The front sheet of an engraver's head cover has a tapering opening, and a recessed coloured panel is to close it. Heights are from the cover's lower edge. The opening is 84 mm wide at 742 mm and 184 mm wide at 1,555 mm, where a roof sheet 1.5 mm thick covers it. The panel's face is to stand upright in the plane of the cover's lower front. That lower front is 1.5 mm sheet. The front sheet leans, so its inner face is 57 mm ahead of the lower front's back at the bottom of the opening and 14 mm ahead at the top. Spray must not get in round the edges. There is no load but cleaning by hand. 240 panels a year are needed.

Closing the gap between an upright face and a leaning front takes walls of changing height. I fold them from the panel itself: 1.5 mm DC01, cut by laser, with two long walls and a short one at the bottom, all turned forward by 90 degrees.

The walls are cut to a taper, so that with their bends they reach 57 mm from the panel's back at the bottom and 14 mm at the top. The long walls' front edges then meet the back of the leaning sheet with 0.1 mm for the weld, and the bottom wall's with 0.6 mm, which the weld must bridge. Their inner faces line up with the edges of the opening, so no step shows.

The top has no wall. The face ends 0.2 mm under the roof sheet, which covers it. Folding the bottom wall together with the sides leaves only two short corner seams low down. Walls that ended at the corners of the flat face would stand 2.7 mm apart there, and spray would get in. So each wall runs on 1.8 mm past its bend at these corners, which leaves 0.1 mm for the weld; the small hole between the bends is filled with weld and ground flush. The panel is welded in from behind, and has its own colour in the powder coating, so the front must be masked along a clean edge.

CAD program (build123d, mm):

```python
"""Upper valley panel."""

import math
from build123d import *

THIN, SHEET, THICK, HEAVY = 1.5, 2, 3, 6
BEND_R = {THIN: 2, SHEET: 2, THICK: 4, HEAVY: 8}
SEAM = 0.1  # root gap of a welded corner
SHELL_H = 1555
WAIST = 712
WAIST_RISE = 60
UPPER_SLOPE = 3
LOWER_SLOPE = 7
UPPER_VALLEY = [(42, 742), (92, SHELL_H)]


def cos(angle):
    return math.cos(math.radians(angle))


def tan(angle):
    return math.tan(math.radians(angle))


def span(u0, u1, v0, v1):
    return [(u0, v0), (u1, v0), (u1, v1), (u0, v1)]


def symmetric(half):
    """An outline from its right half."""
    return [*half, *[(-u, *rest) for u, *rest in reversed(half)]]


def outline(corners):
    """A sketch through corners (u, v) or (u, v, radius)."""
    with BuildSketch() as sketch:
        Polygon(*[corner[:2] for corner in corners], align=None)
        for u, v, *radius in corners:
            if radius:
                fillet(sketch.vertices().sort_by_distance((u, v, 0))[0], radius[0])
    return sketch.sketch


def pad(corners, depth, plane=Plane.XY, mode=Mode.ADD):
    extrude(plane * outline(corners), depth, dir=plane.z_dir, mode=mode)


def setback(t, angle=90, radius=None):
    """From the outer corner of a fold to where its flat ends."""
    return ((radius or BEND_R[t]) + t) * tan(angle / 2)


def flange(plane, t, a, b, angle, shape, radius=None):
    """Folds a flange on the left of the edge a to b of a sheet that lies on plane; a positive angle folds up.
    shape is its flat length, or its outline from the middle of the edge. Gives the plane of the flange."""
    radius = radius or BEND_R[t]
    a, b = plane.from_local_coords(a), plane.from_local_coords(b)
    along, middle, half = (b - a).normalized(), (a + b) / 2, (b - a).length / 2
    axis = Axis(middle + plane.z_dir * (t + radius if angle > 0 else -radius), along * math.copysign(1, angle))
    edge = Plane(middle, along, along.cross(plane.z_dir)) * outline(span(-half, half, 0, t))
    revolve(edge, axis, abs(angle))
    turn = Axis((0, 0, 0), along)
    flat = Plane(axis.position + (middle - axis.position).rotate(turn, angle), along, plane.z_dir.rotate(turn, angle))
    pad([(-half, 0), (half, 0), *shape] if isinstance(shape, list) else span(-half, half, 0, shape), t, flat)
    return flat


def under_mask(z):
    """How far the inside of the front sheet stands out at height z, less the weld gap."""
    slope = UPPER_SLOPE if z > WAIST else LOWER_SLOPE
    return WAIST_RISE - abs(z - WAIST) * tan(slope) - THIN / cos(slope) - SEAM


def valley_walls(rim):
    """Walls that rise from the panel's face to the front sheet, and run on past their bends to meet at the lower corners."""
    over = BEND_R[THIN] - 2 * SEAM
    for k, (a, b) in enumerate(zip(rim, rim[1:])):
        half, lift = math.dist(a, b) / 2, setback(THIN) + 0.4 * (a[1] == b[1])
        start, end = half + over * (k > 0), half + over * (k < 2)
        rise_a, rise_b = under_mask(a[1] - over * (k == 2)) - lift, under_mask(b[1] - over * (k == 0)) - lift
        flange(Plane.XZ, THIN, a, b, 90, [(end, SEAM), (end, rise_b), (-start, rise_a), (-start, SEAM)])


(narrow, low), (wide, high) = UPPER_VALLEY
edge = BEND_R[THIN]
rim = symmetric([(wide - edge, high - THIN - 2 * SEAM), (narrow - edge, low + edge)])
with BuildPart() as part:
    pad(rim, THIN, Plane.XZ)
    valley_walls(rim)

result = part.part
```
